A robot's head holds a stereo camera, and a window has to keep dust and knocks off it.

With the point midway between the two lenses as zero:
- The lenses are 18 mm across and sit 45 mm to the left and right. Their fronts lie 6 mm behind the head's face.
- The head's face is flat, 180 wide, and reaches 39 up and 51 down, with corners of about 40 mm radius.
- The head shell will be recessed to suit the window, with a ledge 4 mm wide all round behind its edge.
- The window must lie flush, and come off when the camera needs service.
- The camera should not be conspicuous from outside.

Indoor use, no load beyond a finger's push. 50 a year.

A flat window does not bend the picture, so I cut it from sheet instead of forming it. Tinted acrylic hides the camera body, and a laser leaves a clean edge without any tool, which suits 50 a year.

The sheet is 2 mm thick. That leaves 4 mm of air in front of the lenses. The outline is 162 by 68 mm, from 38 below the lenses to 30 above, so at least 9 mm of the head's face remains around it at the middle of each side. With the 4 mm ledge taken off, the clear width still reaches 23 mm beyond each lens's outer edge.

The corners have a radius of 31 mm and follow the face's own. A rounded notch about 13 mm high in the middle of the lower edge lies between the lenses and covers neither. Adhesive tape on the ledge holds the window and peels off for service.

CAD program (build123d, mm):

```python
"""Visor. Its outside faces -x and z is up; the point midway between the lenses' fronts lies at x = -114, y = 0, z = 43."""

import math
from functools import cache
from build123d import *

HEAD_ROWS = ((66, 32, 28, 58), (62, 50, 17, 70), (48, 72, 3, 85), (22, 90, -9, 95), (-12, 98, -14, 99), (-55, 98, -14, 96), (-95, 94, -11, 88), (-120, 90, -8, 82))
VISOR_SIZE, VISOR_Z, VISOR_T = (162, 68), 39, 2
UP = (0, 0, 1)
BACK = (1, 0, 0)
RIGHT = (0, 1, 0)


def rounded(corners):
    """A sketch through corners (u, v) or (u, v, radius)."""
    with BuildSketch() as sketch:
        with BuildLine():
            ends = []
            for before, corner, after in zip([corners[-1], *corners], corners, [*corners[1:], corners[0]]):
                at = Vector(corner[:2])
                if len(corner) == 2 or corner[2] <= 0:
                    ends.append((at, at))
                    continue
                back, on = (Vector(before[:2]) - at).normalized(), (Vector(after[:2]) - at).normalized()
                half = math.radians(back.get_angle(on)) / 2
                start, end = (at + way * (corner[2] / math.tan(half)) for way in (back, on))
                ThreePointArc(start, at + (back + on).normalized() * (corner[2] / math.sin(half) - corner[2]), end)
                ends.append((start, end))
            for (_, start), (end, _) in zip(ends, [*ends[1:], ends[0]]):
                if (end - start).length > 1e-6:
                    Line(start, end)
        make_face()
    return sketch.sketch


def across(axis, at):
    """The sketch plane across an axis: (y, z) across x, (x, z) across y, (x, y) across z."""
    return {"x": Plane.YZ.offset(at), "y": Plane.XZ.offset(-at), "z": Plane.XY.offset(at)}[axis]


def slab(axis, corners, start, end, mode=Mode.ADD):
    """Extrudes an outline along an axis."""
    extrude(across(axis, start) * rounded(corners), end - start, dir={"x": BACK, "y": RIGHT, "z": UP}[axis], mode=mode)


def visor_outline():
    half, low, high = VISOR_SIZE[0] / 2, VISOR_Z - VISOR_SIZE[1] / 2, VISOR_Z + VISOR_SIZE[1] / 2
    return [(0, low + 16, 12), (20, low, 22), (half, low, 31), (half, high, 31), (-half, high, 31), (-half, low, 31), (-20, low, 22)]


@cache
def make_visor():
    with BuildPart() as visor:
        slab("x", visor_outline(), HEAD_ROWS[-1][0], HEAD_ROWS[-1][0] + VISOR_T)
    return visor.part


result = make_visor()
```
